Behind the front cover of a bench-top coater, a removable panel closes the cabinet's right side and lets in half of the fan's 87 m³/h, low at the back, where the frame has a window from y 352 to 432 and z 50 to 125. With x from the cabinet's middle, y from its front and z from the bench, the panel is held at x 123 by M4 screws through the deck (top at z 602.5; y 200, 300 and 430) and the rear panel (outer face at y 456.5; z 70 and 320) into the frame's nuts, while a screw with an 8 mm washer at z 575 stays in the rear panel. The screws at y 200 and 430 also hold the front cover's lugs, which stand on 1.5 mm shims on the panel's top flange; the one at y 300 also holds one of the two straps that stop the open hood. For service it slides out rearward between the base plate's edge at x 142, which stands out beyond the frame's screw heads at x 140.8, and the cover's cheek at x 145.2, whose rear edge runs from y 153 at z 23 to y 460 at z 592; yearly need is 300.

The panel must come away to the rear with the front cover in place, so nothing on it may hook behind the cheek. Taking out its deck screws also frees the cover's right lugs and one hood strap; while the left panel is on, the cover stays on its left lugs and on two toe lugs under the base plate, and the other strap stops the hood. It is a plain 1.52 mm steel sheet with its outer face at x 144.5, 0.7 mm inside the cheek before painting. Laser cutting and two folds suit 300 a year, and powder coating protects the visible face.

A 30 mm flange lies on the deck and another on the rear panel, each with 4.5 mm holes for the M4 screws. The flanges stop short of each other at the corner, so it needs no weld. At z 575 a 10 mm hole passes over the screw and washer that stay behind, with 1 mm to spare all round.

Up to about z 585 the front edge at y 140 lies at least 13 mm under the cheek, which hides it; the last 19 mm above this lie under the hood's cheek, and show only while the hood is open. Fourteen slots of 43 × 3 mm open 1780 mm²; 0.012 m³/s enters through them at 6.8 m/s, and fingers stay out.

The model, in build123d:

```python
"""Right side panel. Here x = 0 is its outer face, 144.5 from the cabinet's middle; y and z are the cabinet's."""

from functools import cache
from math import cos, radians, sin
from build123d import *

X, Y, Z = Vector(1, 0, 0), Vector(0, 1, 0), Vector(0, 0, 1)
CUT = Mode.SUBTRACT
CLEAR = {2: 2.4, 3: 3.4, 4: 4.5, 5: 5.5, 6: 6.6, 8: 9}  # clearance holes


def polar(r, angle):
    return r * cos(radians(angle)), r * sin(radians(angle))


def at(point, way=Z, x_dir=None):
    """The place at a point whose z axis runs along way."""
    return Plane(origin=point, x_dir=x_dir, z_dir=way).location


SKIRT = 23
PANEL = 1.52
SIDE_VENT_AT, SIDE_VENT, SIDE_VENT_PITCH, SIDE_VENTS = (381.5, 72), (43, 3), (50, 10.2), (2, 7)
PANEL_FLANGE = 30
FRAME_TOP = 601
FLANGE_X = 123
PANEL_X, PANEL_FRONT, PANEL_BACK = 144.5, 140, 458
DECK_TOP = FRAME_TOP + PANEL
PANEL_TOP = DECK_TOP + PANEL
REAR_SCREW_Z = (70, 320, 575)
LUG_Y = (200, 430)
DECK_SCREW_Y = 300
PANEL_SCREW_Z, HANGER_Z, HANGER_HOLE = REAR_SCREW_Z[:-1], REAR_SCREW_Z[-1], 10  # the uppermost screws hold the rear panel alone, and the side panels pass over their heads


def block(x0, x1, y0, y1, z0, z1, mode=Mode.ADD):
    with Locations(((x0 + x1) / 2, (y0 + y1) / 2, (z0 + z1) / 2)):
        Box(abs(x1 - x0), abs(y1 - y0), abs(z1 - z0), mode=mode)


def rod(d, z0, z1, places=((0, 0),), mode=Mode.ADD):
    with Locations(*[(x, y, (z0 + z1) / 2) for x, y in places]):
        Cylinder(d / 2, abs(z1 - z0), mode=mode)


def bore(d, z0, z1, places=((0, 0),)):
    rod(d, z0, z1, places, CUT)


def drill(d, points, way, depth, mode=CUT):
    with Locations(*[at(point, way) for point in points]):
        rod(d, 0, depth, mode=mode)


def slots(centre, size, pitch=(0, 0), count=(1, 1), angle=0):
    with BuildSketch() as sketch:
        with Locations(centre), GridLocations(*pitch, *count):
            SlotOverall(*size, rotation=angle)
    return sketch.sketch


def slab(sketch, axis, a, b, mode=Mode.ADD):
    """Extrudes a sketch from a to b along X (drawn in y, z), Y (in x, z) or Z (in x, y)."""
    plane = Plane.YZ.offset(a) if axis == X else Plane.XZ.offset(-a) if axis == Y else Plane.XY.offset(a)
    extrude(plane * sketch, abs(b - a), dir=axis * (1 if b > a else -1), mode=mode)


def course(start, heading, steps, inset=0):
    """Draws flats and bends (positive to the left), inset to the right; gives the two ends."""
    point, right = Vector(*start), lambda h: Vector(*polar(1, h - 90))
    first = point + right(heading) * inset
    for step in steps:
        if isinstance(step, tuple):
            r, angle = step[0] * (1 if step[1] < 0 else -1), step[1]
            centre = point + right(heading) * r
            ThreePointArc(*[centre - right(heading + angle * k) * (r - inset) for k in (0, 0.5, 1)])
            heading += angle
            point = centre - right(heading) * r
        else:
            ahead = point + Vector(*polar(step, heading))
            Line(point + right(heading) * inset, ahead + right(heading) * inset)
            point = ahead
    return first, point + right(heading) * inset


def strip(start, heading, steps, t, inset=0):
    """The section of a sheet of thickness t that lies to the right of a course."""
    with BuildSketch() as sketch:
        with BuildLine():
            for ends in zip(course(start, heading, steps, inset), course(start, heading, steps, inset + t)):
                Line(*ends)
        make_face()
    return sketch.sketch


def fold(point, out, up, width, height, t):
    """A flange of inside radius t; point is the middle of its outer corner, as if this were sharp."""
    section = strip((-2 * t, 0), 0, [(2 * t, 90), height - 2 * t], -t)
    extrude(Plane(origin=point, x_dir=out, z_dir=out.cross(up)) * section, width / 2, both=True)


@cache
def make_right_side_panel():
    low, high, back = SKIRT + 1, PANEL_TOP - 2 * PANEL, PANEL_BACK - 2 * PANEL
    with BuildPart() as part:
        block(-PANEL, 0, PANEL_FRONT, back, low, high)
        fold((0, PANEL_BACK, (low + high) / 2 - 1), Y, -X, high - low - 2, PANEL_FLANGE, PANEL)
        fold((0, (PANEL_FRONT + back) / 2 - 1, PANEL_TOP), Z, -X, back - PANEL_FRONT - 2, PANEL_FLANGE, PANEL)
        slab(slots(SIDE_VENT_AT, SIDE_VENT, SIDE_VENT_PITCH, SIDE_VENTS), X, -PANEL, 0, CUT)
        drill(CLEAR[4], [(FLANGE_X - PANEL_X, PANEL_BACK, z) for z in PANEL_SCREW_Z], -Y, PANEL)
        drill(HANGER_HOLE, [(FLANGE_X - PANEL_X, PANEL_BACK, HANGER_Z)], -Y, PANEL)
        bore(CLEAR[4], DECK_TOP, PANEL_TOP, [(FLANGE_X - PANEL_X, y) for y in (*LUG_Y, DECK_SCREW_Y)])
    return part.part


result = make_right_side_panel()
```
